This cover closes the front of a round dry hull at 1.51 MPa and carries what the vehicle sees with. The hull is 100 mm outside, with a 96.5 mm seal bore 13 mm deep, and M3 threads on a 54.5 mm radius, 12.5° above and 48° below the horizontal. Positions are x, z from its axis, seen from inside.

Wet side: M3 fixings for a camera housing (±27.5, ±14.5), camera posts (±14, 0), lamp plates (±41, 12 and -8) and a sonar bracket (±7, -45); M8 x 1 glands with 8 mm studs at (±7.5, 22.5), (±22.5, -29) and (±8, -29); motor sockets with M8 x 0.75 studs, 11 mm long for a nut inside the hull, keyed by a flat 7.2 mm across, at (±22, 30.5), pointing outboard and 28° down. Camera leads pass at the centre, into the camera housing: a dry tube, 52 x 31 mm outside, that seals on the cover with its own O-ring. Dry side: two motor drivers, which need cooling, on M2 screws at (34.5, 3.5), (19.5, -3.5), (-19.5, 3.5) and (-34.5, -3.5). 1,500 a year.

Pressure pushes the cover onto the hull with 1.51 x π/4 x 96.5² = 11 kN, so the four ear screws only hold it at the surface. Aluminium 6061-T6 carries the load and leads the drivers' heat into the water. The cover is turned, then its ears and holes are milled and drilled, and it is hard anodised.

The floor is 8 mm thick, the length of a gland's stud. A plain disc would see about 68 MPa; the 14 mm way for the camera's leads roughly doubles that at its edge.

The spigot is 96.4 mm across and reaches 12 mm in. Two grooves of 93.4 mm diameter, 2.7 mm wide, squeeze 2 mm O-rings by 22%.

Fixings on both faces are blind, so none is a leak path: the M3 holes stop 1.4 mm short of the dry side. The motor sockets get D-shaped holes, 8.3 mm with a flat at 7.6 mm, which set the direction of their plugs.

The model, in CadQuery:

```python
"""Front cover: its wet face is on z = 0 and the hull lies toward +z; x is to starboard, and y is the brief's z."""

import math
import cadquery as cq

SIDES = (1, -1)  # starboard, port
CLEAR = {2: 2.4, 2.5: 2.9, 3: 3.4, 4: 4.5, 5: 5.5}  # clearance holes, ISO 273 medium
PITCH = {2: 0.4, 2.5: 0.45, 3: 0.5, 4: 0.7, 5: 0.8}  # metric coarse threads
DRILL_POINT = 118
EDGE = 0.3  # chamfer of turned edges
LEAD_IN = 0.5
HULL_D = 100
SEAL_BORE = 96.5
EAR_R, EAR_ANGLES, EAR_D = 54.5, (12.5, -48), 8
FLANGE_T, COVER_T, SPIGOT_END, SPIGOT_D, SPIGOT_BORE = 6, 8, 18, SEAL_BORE - 0.1, 90
GROOVES, GROOVE_W, GROOVE_D = (7.8, 12.3), 2.7, SPIGOT_D - 3  # for O-rings 92 x 2, squeezed 22%
BLIND_THREAD = 5.8
BLIND_DRILL = 6.6
DRY_THREAD = 4.4
DRY_DRILL = 5.2
GLAND_M = 8
GLAND_OUTER = 22.5
GLAND_INNER = 8
GLAND_Z = 29
LASER_GLAND = (7.5, 22.5)
FRONT_GLANDS = [(s * x, z) for x, z in (LASER_GLAND, (GLAND_OUTER, -GLAND_Z), (GLAND_INNER, -GLAND_Z)) for s in SIDES]  # lasers, lamps, sonars
UPPER_PORT = (22, 30.5)
FRONT_MOTOR_PORT = (*UPPER_PORT, 28)
MOTOR_HOLE_D, MOTOR_HOLE_FLAT, MOTOR_HOLE_CORNER = 8.3, 7.6, 2
CAMERA_EAR = (27.5, 14.5)
CAMERA_POST_X = 14
CAMERA_WAY_D = 14
LAMP_PLATE_SCREWS = [(41, 12), (41, -8)]
CHIN_SCREW = (7, -45)
DRIVER_HOLES = [(7.5, 3.5), (-7.5, -3.5)]
FRONT_DRIVER_X = 27


def polar(r, angle):
    return r * math.cos(math.radians(angle)), r * math.sin(math.radians(angle))


def tan(angle):
    return math.tan(math.radians(angle))


def both(spots):
    """Starboard spots, each followed by its twin to port."""
    return [(s * x, *rest) for x, *rest in spots for s in SIDES]


def turned(profile):
    """A solid of revolution about z from (radius, z) corners."""
    return cq.Workplane("XZ").polyline(profile).close().revolve(360, (0, 0, 0), (0, 1, 0))


def blind_thread(m, thread, drill, point=DRILL_POINT):
    """A tapped blind hole along +z from z = 0, with its drill's point."""
    r = (m - PITCH[m]) / 2
    return turned([(0, -1), (m / 2, -1), (m / 2, thread), (r, thread), (r, drill), (0, drill + r * tan(90 - point / 2))])


EARS = both([polar(EAR_R, angle) for angle in EAR_ANGLES])
CAMERA_EARS = both([CAMERA_EAR, (CAMERA_EAR[0], -CAMERA_EAR[1])])


def hull_flange(root):
    """The hull's circle with its four ears, blended with the radius root."""
    flange = cq.Workplane("XY").circle(HULL_D / 2).extrude(FLANGE_T)
    for x, z in EARS:
        plane = cq.Plane(origin=(x * 0.9, z * 0.9, 0), xDir=(x, z, 0), normal=(0, 0, 1))
        flange = flange.union(cq.Workplane(plane).slot2D(0.2 * EAR_R + EAR_D, EAR_D).extrude(FLANGE_T))
    return (
        flange.edges("|Z")
        .filter(lambda e: abs(math.hypot(e.Center().x, e.Center().y) - HULL_D / 2) < 0.01 and abs(e.Center().y) > 1)
        .fillet(root)
    )


COVER_ROOT = 5
SPIGOT_OUTSIDE = [(SPIGOT_D / 2 - LEAD_IN, SPIGOT_END), (SPIGOT_D / 2, SPIGOT_END - 1.5), (SPIGOT_D / 2, FLANGE_T)]
SPIGOT_INSIDE = [(SPIGOT_BORE / 2 + EDGE, SPIGOT_END), (SPIGOT_BORE / 2, SPIGOT_END - EDGE), (SPIGOT_BORE / 2, COVER_T)]


def motor_hole():
    """A circle with a flat toward +x; flat is measured across it."""
    return (
        cq.Sketch()
        .circle(MOTOR_HOLE_D / 2)
        .push([(MOTOR_HOLE_FLAT, 0)])
        .rect(MOTOR_HOLE_D, MOTOR_HOLE_D, mode="s")
        .reset()
        .vertices(">X")
        .fillet(MOTOR_HOLE_CORNER)
    )


def motor_ports(*ports):
    """Where the D-holes lie on a cover, and how each is turned."""
    return [cq.Location((s * x, z, 0), (0, 0, 1), 90 - s * (90 + tilt)) for x, z, tilt in ports for s in SIDES]


FRONT_BLIND = CAMERA_EARS + both([*LAMP_PLATE_SCREWS, (CAMERA_POST_X, 0), CHIN_SCREW])
FRONT_DRY = [(s * FRONT_DRIVER_X + x, z) for s in SIDES for x, z in DRIVER_HOLES]
FRONT_PORTS = motor_ports(FRONT_MOTOR_PORT)
through = [(0, 0, CAMERA_WAY_D), *[(x, z, GLAND_M) for x, z in FRONT_GLANDS]]
m = 2

grooves = [p for z in GROOVES[::-1] for p in ((SPIGOT_D / 2, z + GROOVE_W), (GROOVE_D / 2, z + GROOVE_W), (GROOVE_D / 2, z), (SPIGOT_D / 2, z))]
part = hull_flange(COVER_ROOT).union(
    turned([(0, FLANGE_T), (0, COVER_T), *SPIGOT_INSIDE[::-1], *SPIGOT_OUTSIDE[:2], *grooves, SPIGOT_OUTSIDE[2]])
)
for x, y, d in [*through, *[(x, y, CLEAR[3]) for x, y in EARS]]:
    part = part.cut(cq.Workplane("XY").center(x, y).circle(d / 2).extrude(COVER_T))
for port in FRONT_PORTS:
    part = part.cut(cq.Workplane("XY").placeSketch(motor_hole().moved(port)).extrude(COVER_T))

blind_hole = blind_thread(3, BLIND_THREAD, BLIND_DRILL, 180)
for x, y in FRONT_BLIND:
    part = part.cut(blind_hole.translate((x, y, 0)))

dry_hole = blind_thread(m, DRY_THREAD, DRY_DRILL).rotate((0, 0, 0), (1, 0, 0), 180)
for x, y in FRONT_DRY:
    part = part.cut(dry_hole.translate((x, y, COVER_T)))

result = part
```
